- A fan-cooled computer board sits on a tray in an outdoor robot. Rain and spray come in through slots at its sides and seams ahead. Keep them off it without stifling the fan.
- Datum: the tray's top, under the board's centre; x forward.
- Board: 79 x 100 mm (x by y); the fan's top is at 36 mm. Its sockets face the rear.
- M3 threads in the tray at x -36 and +40, y ±63.
- A converter stands beside it from y +70 outward.
- Leads cross above, the lowest at 53 mm. The tray ends at x +54.
- Two thin antenna leads come in from the front, about 7 mm above the tray.
- No load but its own weight and vibration. 100 a year.

Water comes from above, the sides and the front; air and leads can use the rear. So the hood is a roof with two legs and a front flap, and its rear is open towards the sockets.

The roof leaves nearly 14 mm above the fan, enough for it to draw air, and stays under the leads that cross above. The flap hangs 36 mm and stops 14 mm above the tray, so the antenna leads and some air pass below it.

The legs clear the board by 5 mm a side. Their feet turn outward by 13 mm and end 1 mm short of the converter. Screws pass 4 mm holes, which take up the error of the bends.

With no load to carry, 0.76 mm 5052 is enough. It is laser-cut, bent and anodised.

CAD program (OpenSCAD, mm):

```openscad
/* Computer hood. Keeps rain and spray from the slots at the sides and the seams ahead off the computer; air and leads pass through its open rear and under its front flap.
The origin is the robot's: the tray's top under the board's centre lies at (98, 0, 103.52) */

$fn = 96;
eps = 0.1;

SIDES = [1, -1];
SHEET_T = 1.52;  // stock gauge of the hull
GUARD_T = 0.76;  // stock gauge of the splash guard and the computer's hood
RELIEF = 1.5;
CORNER_R = 2;
M3_CLEAR = 3.4;
TYRE_D = 136;
AXLE_Z = TYRE_D / 2;
PLATE_TOP = 34;
TRAY_Z = AXLE_Z + PLATE_TOP + SHEET_T;
// over the computer, 14 above its fan
HOOD_X = [52, 148];
HOOD_Y = 56;
HOOD_Z = 154;
HOOD_FLAP = 36;
// the feet: their width, and their screws' distance from the leg and from the hood's ends
GUARD_FOOT = 13;
GUARD_SCREW_OUT = 7;
GUARD_SCREW_IN = 10;

// each bend has an inner radius of one thickness
BEND_IN = GUARD_T;
BEND_OUT = 2 * GUARD_T;
BEND_X = HOOD_X[1] - BEND_OUT;  // where the top's flat ends
BEND_Y = HOOD_Y - BEND_OUT;
BEND_Z = HOOD_Z - BEND_OUT;
HEEL_Z = TRAY_Z + GUARD_T;
FLAP_Y = HOOD_Y - 2;
FLAP_Z = HOOD_Z - HOOD_FLAP;
FLAP_BEND_Y = BEND_Y - RELIEF;
FLAP_LAP = 10;

function arc(at, r, start, end, n = $fn / 4) =
    [for (i = [0:n]) let (a = start + (end - start) * i / n) at + r * [cos(a), sin(a)]];
function reversed(points) = [for (i = [len(points) - 1:-1:0]) points[i]];
function mirrored(points) = [for (p = points) [-p[0], p[1]]];

// One half of the hood's section from foot to top, at a depth under the outer face
function skin(depth) = concat(
    [[HOOD_Y + GUARD_FOOT + eps, HEEL_Z - depth]],
    arc([HOOD_Y + BEND_IN, HEEL_Z + BEND_IN], BEND_IN + depth, 270, 180),
    arc([BEND_Y, BEND_Z], BEND_OUT - depth, 0, 90));

module section() {
    polygon(concat(
        skin(0), reversed(mirrored(skin(0))),
        mirrored(skin(GUARD_T)), reversed(skin(GUARD_T))));
}

// The hood from above, with the screw holes in its feet
module plan() {
    difference() {
        offset(r = CORNER_R) offset(delta = -CORNER_R)
            translate([HOOD_X[0], -HOOD_Y - GUARD_FOOT])
                square([HOOD_X[1] - HOOD_X[0], 2 * (HOOD_Y + GUARD_FOOT)]);
        for (x = [HOOD_X[0] + GUARD_SCREW_IN, HOOD_X[1] - GUARD_SCREW_IN], side = SIDES)
            translate([x, side * (HOOD_Y + GUARD_SCREW_OUT)])
                circle(d = M3_CLEAR + 0.6);
    }
}

// Frees the front flap's bend from those of the sides
module front_relief() {
    half = [[HOOD_X[1] + 1, HOOD_Y + 1], [BEND_X - RELIEF, HOOD_Y + 1],
            [BEND_X - RELIEF, BEND_Y], [BEND_X, FLAP_BEND_Y]];
    translate([0, 0, BEND_Z])
        linear_extrude(BEND_OUT + 1)
            polygon(concat(half, reversed([for (p = half) [p[0], -p[1]]])));
}

module top_and_sides() {
    difference() {
        intersection() {
            translate([HOOD_X[0] - 1, 0, 0])
                rotate([90, 0, 90])
                    linear_extrude(HOOD_X[1] - HOOD_X[0] + 2) section();
            translate([0, 0, TRAY_Z - 1])
                linear_extrude(HOOD_Z - TRAY_Z + 2) plan();
        }
        front_relief();
    }
}

// The front flap and its bend, seen from ahead
module flap_outline() {
    hull() {
        offset(r = CORNER_R) offset(delta = -CORNER_R)
            polygon([[-FLAP_Y, FLAP_Z], [FLAP_Y, FLAP_Z],
                     [FLAP_BEND_Y, BEND_Z], [-FLAP_BEND_Y, BEND_Z]]);
        polygon([[0, FLAP_Z], [FLAP_BEND_Y, BEND_Z], [-FLAP_BEND_Y, BEND_Z]]);
    }
    translate([-FLAP_BEND_Y, BEND_Z - 5])
        square([2 * FLAP_BEND_Y, BEND_OUT + 5 + eps]);
}

module front_flap() {
    intersection() {
        rotate([90, 0, 0])
            linear_extrude(2 * HOOD_Y, center = true)
                polygon(concat(
                    [[BEND_X - FLAP_LAP, HOOD_Z]],
                    arc([BEND_X, BEND_Z], BEND_OUT, 90, 0),
                    [[HOOD_X[1], FLAP_Z - eps], [HOOD_X[1] - GUARD_T, FLAP_Z - eps]],
                    arc([BEND_X, BEND_Z], BEND_IN, 0, 90),
                    [[BEND_X - FLAP_LAP, HOOD_Z - GUARD_T]]));
        translate([BEND_X - FLAP_LAP - 1, 0, 0])
            rotate([90, 0, 90])
                linear_extrude(FLAP_LAP + BEND_OUT + 2) flap_outline();
    }
}

union() {
    top_and_sides();
    front_flap();
}
```
